One leg of a robot's wrist hides a shaft that carries the drive forward from a mitre gear to the tool flange. Measure from the point where its axis crosses the bend axis.

- The crossing shaft, 8 mm thick, ends 8 mm from that point.
- Mitre gear: 8 mm bore, back at 21 mm, 2.5 mm cross pin at 17 mm, then a 0.5 mm shim.
- Bearings 10 × 22 × 6, at 21.5 to 27.5 and 88 to 94 mm.
- Beyond 94 mm the passage is 16.5 mm wide, up to 125 mm.
- Flange gear: 95 teeth, module 0.8, shifted by +0.25, at 112 to 122 mm, 45 mm centres.

Ratio as high as the passage allows. Peak torque 3.2 N m, reversing, in grease. The bearings must go on from the mitre gear's end. The mesh is set free of play, but ground teeth are beyond the budget. 3,000 a year.

A separate pinion has no room for a hub in a 16.5 mm passage, so I cut the teeth on the shaft itself. Seventeen teeth are the fewest that a 20° hob cuts without undercut. They suit the 45 mm centres, give 5.59 to 1 and measure 15.2 mm over the tips. The 12 mm face overlaps the flange gear by 1 mm at each side.

The diameters fall from the pinion to the far end: 11.5, 10 and 8 mm. Both bearings go on from there, and the one nearer the pinion stops against the step at 94 mm.

The pinion overhangs that bearing's middle by 26 mm. A peak tooth force of 3,200 / 6.8 / cos 20° = 500 N bends the 10 mm section to about 130 MPa. 42CrMo4 tempered to 32 HRC stands that easily. The shaft is turned, cross drilled and hobbed. Then the teeth are induction hardened, and last the journal is ground.

CAD program (CadQuery, mm):

```python
"""Side shaft."""

import math
import cadquery as cq


def polar(radius, angle):
    return radius * math.cos(math.radians(angle)), radius * math.sin(math.radians(angle))


LEAD_IN = 0.5
SHIM = 0.5
BACKLASH = 0.012  # off each tooth, on average; the mesh is set cold, at the tightest place of a turn
SHAFT_R = 4
PIN = 2.5
TOOL_MODULE = 0.8
SIDE_TEETH = 17
SIDE_TIP_R = TOOL_MODULE * (SIDE_TEETH / 2 + 1)
MITRE_BACK = 21
MITRE_PIN = 17
SIDE_BEARING_X = (MITRE_BACK + SHIM, 88)
SIDE_JOURNAL_R = 5.005  # m5
SIDE_SHAFT_FACE = (111, 123)


def rod(diameter, start, end):
    return cq.Workplane("XY", origin=(0, 0, start)).circle(diameter / 2).extrude(end - start)


def flank(module, teeth, root, tip, play):
    """(radius, half the tooth's angle) up an involute flank of 20 degrees."""
    pressure = math.radians(20)
    base = module * teeth / 2 * math.cos(pressure)
    half = (math.pi / 2 - play / module) / teeth + math.tan(pressure) - pressure
    first = max(base, root)
    radii = [root] * (root < base) + [first + (tip - first) * k / 3 for k in range(4)]
    return [(r, math.degrees(half - math.tan(a := math.acos(min(base / r, 1))) + a)) for r in radii]


def toothed(module, teeth, start, end):
    """A toothed bar, its teeth a little taller than the blank; a tooth lies on +x."""
    pitch_r = module * teeth / 2
    side = flank(module, teeth, pitch_r - 1.25 * module, pitch_r + 1.1 * module, BACKLASH)
    tooth = [(r, -a) for r, a in side] + side[::-1]
    wheel = [polar(r, a + 360 * k / teeth) for k in range(teeth) for r, a in tooth]
    return cq.Workplane("XY", origin=(0, 0, start)).polyline(wheel).close().extrude(end - start)


def cross_hole(z, diameter=PIN):
    return cq.Workplane("YZ", origin=(0, 0, z)).circle(diameter / 2).extrude(12, both=True)


journal = rod(2 * SIDE_JOURNAL_R, SIDE_BEARING_X[0], 94).faces("<Z").edges().chamfer(0.3)
collar = rod(2 * 5.75, 94, SIDE_SHAFT_FACE[0])
pinion = (
    rod(2 * SIDE_TIP_R, *SIDE_SHAFT_FACE)
    .faces("<Z").edges().chamfer(0.3)
    .faces(">Z").edges().chamfer(LEAD_IN)
    .intersect(toothed(TOOL_MODULE, SIDE_TEETH, *SIDE_SHAFT_FACE))
)

shaft = (
    rod(2 * SHAFT_R, 8, SIDE_BEARING_X[0])
    .faces("<Z").edges().chamfer(LEAD_IN)
    .union(journal)
    .union(collar)
    .union(pinion)
    .cut(cross_hole(MITRE_PIN))
)

result = shaft
```
